This shell closes the front of a spraying drone, round a radar and a pilot camera.

Datum: the face of a flat mounting plate, on the centre plane, level with the radar's centre.
- Six M4 threads in the plate: ±124, 13 up; ±58, 89 up; ±60, 67 down. Screws go in from the front.
- Radar: 76 × 62, through the shell; its front is 76 ahead of the plate at mid-height and leans forward 11° toward its top.
- Camera: foot 30 × 22, M8 stud to the rear, looking forward from 66 below the datum; 35 g.
- A hood joins 5 behind the plate's face. There its half-outline stands 150 out from 26 to 50 up, then slopes to 63 out at 111 up, where its top is flat.
- Sun, rain, hosing, crop chemicals.
- 200 a year.

Sun and hosing point to ASA, and six deep screw seats in a thin shell point to injection moulding; a thermoformed sheet would thin out in them.

The wall is 2.5 mm. Its flat facets follow the hood's outline at the rear rim, where the mould parts, and close in toward the front, so the shell draws off its core.

The screws have to reach the plate through the slanting skin. Each gets a tapered well, 8.4 mm wide at its floor for a 7.6 mm screw head, and the floor clamps flat on the plate.

The radar's opening leaves 0.4 to 0.8 mm clear round the radar. The camera sits in a 34 × 26 recess, 2 mm clear of its foot, with a 9 mm hole for the stud. Both openings widen forward by 1.5° a side for the mould. A shallow groove runs down each cheek.

The part in build123d (millimetres):

```python
"""Nose. It points to -y, with z up; the brief's datum lies at (0, PLATE_FACE, WINDOW_Z), which is (0, -285.2, 647)."""

import functools
import math
from build123d import *

CLEAR = {3: 3.4, 4: 4.5, 5: 5.5, 6: 6.6, 8: 9}  # ISO 273 clearance holes
BOSS_COVE = 1
RIB_COVE = 0.75
ROOT_Y = 252
SWEEP = 41
FRAME_TOP = 668
ROOT_FACE = 72
DECK_T = 4
DECK_TOP = FRAME_TOP + DECK_T
COWL_WALL, COWL_EDGE, COWL_SEAM = 2.5, 6, -280
COWL = [
    [(0, -369, 691), (63, -369, 691), (0, -350, 597)], [(63, -369, 691), (64, -350, 597), (147, -290, 691)],
    [(0, -350, 597), (64, -350, 597), (0, -320, 560)], [(64, -350, 597), (128, -290, 597), (56, -320, 560)],
    [(0, -320, 560), (56, -320, 560), (0, -279, 557)], [(150, -280, 671), (155, -140, 671), (149, -280, 709)],
    [(150, -280, 640), (154, -180, 640), (104, -280, 560)], [(0, -369, 691), (63, -369, 691), (0, -290, 752)],
    [(63, -369, 691), (147, -290, 691), (60, -290, 752)], [(150, -280, 704), (155, -140, 708), (74, -280, 759)],
    [(0, -290, 757), (60, -290, 757), (0, -140, 766)], [(0, -142, 671), (100, -142, 671), (0, -150, 766)]]
HOOD_FRONT = [(0, COWL_SEAM + 1, DECK_TOP), (100, COWL_SEAM + 1, DECK_TOP), (0, COWL_SEAM + 2.6, 760)]
SHOULDERS = [COWL[5], COWL[6], COWL[11], [(0, -270, 671), (100, -270, 671), (0, -260, 727)], [(0, -260, 728), (150, -260, 724), (0, -150, 730)], [(152, -260, 708), (156, -150, 708), (138, -260, 724)]]
WINDOW, WINDOW_Z, CAMERA_Z, CAMERA_SEAT = (76, 62), 647, 581, -312
NOSE_SCREWS = [(s * x, z) for s in (-1, 1) for x, z in ((124, 660), (58, 736), (60, 580))]
CREASE = (120, 122, 608, 650)  # a groove down each cheek
PLATE_T = 6
UP, DOWN = (Align.CENTER, Align.CENTER, Align.MIN), (Align.CENTER, Align.CENTER, Align.MAX)
X, Y, Z = Vector(1, 0, 0), Vector(0, 1, 0), Vector(0, 0, 1)


def polar(r, angle):
    return r * math.cos(math.radians(angle)), r * math.sin(math.radians(angle))


def at(point, out=Z, x=None):
    """A place whose z points out of a face."""
    return Location(Plane(origin=point, z_dir=out, x_dir=x) if x else Plane(origin=point, z_dir=out))


def outline(corners):
    """A sketch through corners (x, y) or (x, y, radius)."""
    if sum(a[0] * b[1] - b[0] * a[1] for a, b in zip(corners, [*corners[1:], corners[0]])) < 0:
        corners = corners[::-1]
    with BuildSketch() as flat:
        Polygon(*[c[:2] for c in corners], align=None)
        for x, y, r in (c for c in corners if len(c) > 2 and c[2]):
            fillet(flat.vertices().sort_by_distance((x, y, 0))[0], r)
    return flat.sketch


def slab(corners, low, high, plane=Plane.XY, mode=Mode.ADD):
    extrude(plane.offset(low) * outline(corners), high - low, dir=plane.z_dir, mode=mode)


def oblong(x0, x1, y0, y1, r=0):
    return [(x0, y0, r), (x1, y0, r), (x1, y1, r), (x0, y1, r)]


def block(x0, x1, y0, y1, z0, z1, r=0, plane=Plane.XY, mode=Mode.ADD):
    slab(oblong(x0, x1, y0, y1, r), min(z0, z1), max(z0, z1), plane, mode)


def edges_at(piece, axis, level):
    """The edges that lie in one plane."""
    return piece.edges().filter_by(Plane(axis.position, z_dir=axis.direction)).filter_by_position(axis, level - 0.01, level + 0.01)


def boss(places, d, height, top=None, mode=Mode.ADD):
    """Round bosses that rise from their places; top is the diameter of a drafted end."""
    with Locations(*places):
        Cone(d / 2, top / 2, height, align=UP, mode=mode) if top else Cylinder(d / 2, height, align=UP, mode=mode)


def drill(places, d, depth, lead=0):
    with Locations(*places):
        Cylinder(d / 2, depth, align=DOWN, mode=Mode.SUBTRACT)
        if lead:
            Cone(d / 2, d / 2 + lead, lead, align=DOWN, mode=Mode.SUBTRACT)


def faceted(facets, inside, edge):
    """The sharp core of a body whose facets lie edge further out, mirrored about x = 0."""
    with BuildPart() as core:
        with Locations(inside):
            Box(1600, 1600, 1600)
        for corners in facets:
            a, b, c = map(Vector, corners)
            out = (b - a).cross(c - a).normalized()
            out = out if out.dot(a - Vector(inside)) > 0 else -out
            for s in (1, -1) if abs(out.X) > 1e-6 and not inside[0] else (1,):
                split(bisect_by=Plane((s * a.X, a.Y, a.Z), z_dir=(s * out.X, out.Y, out.Z)).offset(-edge), keep=Keep.BOTTOM)
    return core.part


CROSS_OUTER = ROOT_Y + polar(ROOT_FACE / 2, SWEEP)[0]
PLATE_FACE = -CROSS_OUTER - PLATE_T


@functools.cache
def cowl_body(inset, hood):
    """The faceted skin, drawn in by inset; the hood's ends at a front wall with draft."""
    with BuildPart() as body:
        for facets in ([*COWL, HOOD_FRONT], SHOULDERS) if hood else [COWL]:
            add(faceted(facets, (0, -240, 690), COWL_EDGE))
        offset(amount=COWL_EDGE - inset)
    return body.part


def drafted_pocket(w, h, r, z, y0, y1, mode=Mode.SUBTRACT):
    """A pocket along y that is w x h at its floor y1 and opens by 1.5 degrees toward the front."""
    grow = 2 * (y1 - y0) * math.tan(math.radians(1.5))
    ends = [at((0, y, z), -Y, X) * outline([(sx * (w + g) / 2, sz * (h + g) / 2, r + g / 2) for sx, sz in ((1, 1), (-1, 1), (-1, -1), (1, -1))]) for y, g in ((y1, 0), (y0, grow))]
    loft(ends, ruled=True, mode=mode)


def nose_body(inset, cove=0):
    """The nose with its screw wells and the camera's recess; cove rounds their mouths."""
    with BuildPart() as body:
        add(cowl_body(inset, False))
        split(bisect_by=Plane.XZ.offset(-COWL_SEAM - bool(inset)))
        with BuildPart(mode=Mode.SUBTRACT) as wells:
            boss([at((x, PLATE_FACE - COWL_WALL + inset, z), -Y) for x, z in NOSE_SCREWS], 8.4 + 1.6 * inset, 90, 11.6 + 1.6 * inset)
            drafted_pocket(34 + 2 * inset, 26 + 2 * inset, 4 + inset, CAMERA_Z, -375, CAMERA_SEAT + inset, Mode.ADD)
            fillet(edges_at(wells, Axis.Y, CAMERA_SEAT + inset), BOSS_COVE + inset)
        if cove:
            fillet(body.edges(Select.NEW), cove)
    return body.part


with BuildPart() as nose:
    add(nose_body(0))
    add(nose_body(COWL_WALL, RIB_COVE), mode=Mode.SUBTRACT)
    with BuildPart(mode=Mode.SUBTRACT):
        for s in (1, -1):
            block(s * CREASE[0], s * CREASE[1], -375, COWL_SEAM - 8, *CREASE[2:])
        add(Pos(0, 0.8, 0) * cowl_body(0, False), mode=Mode.SUBTRACT)
    drafted_pocket(WINDOW[0] + 0.4, WINDOW[1] + 0.4, 5, WINDOW_Z, -375, -345)
    drill([at((x, PLATE_FACE, z), Y) for x, z in NOSE_SCREWS], CLEAR[4], COWL_WALL)
    drill([at((0, CAMERA_SEAT, CAMERA_Z), -Y)], CLEAR[8], COWL_WALL)

result = nose.part
```
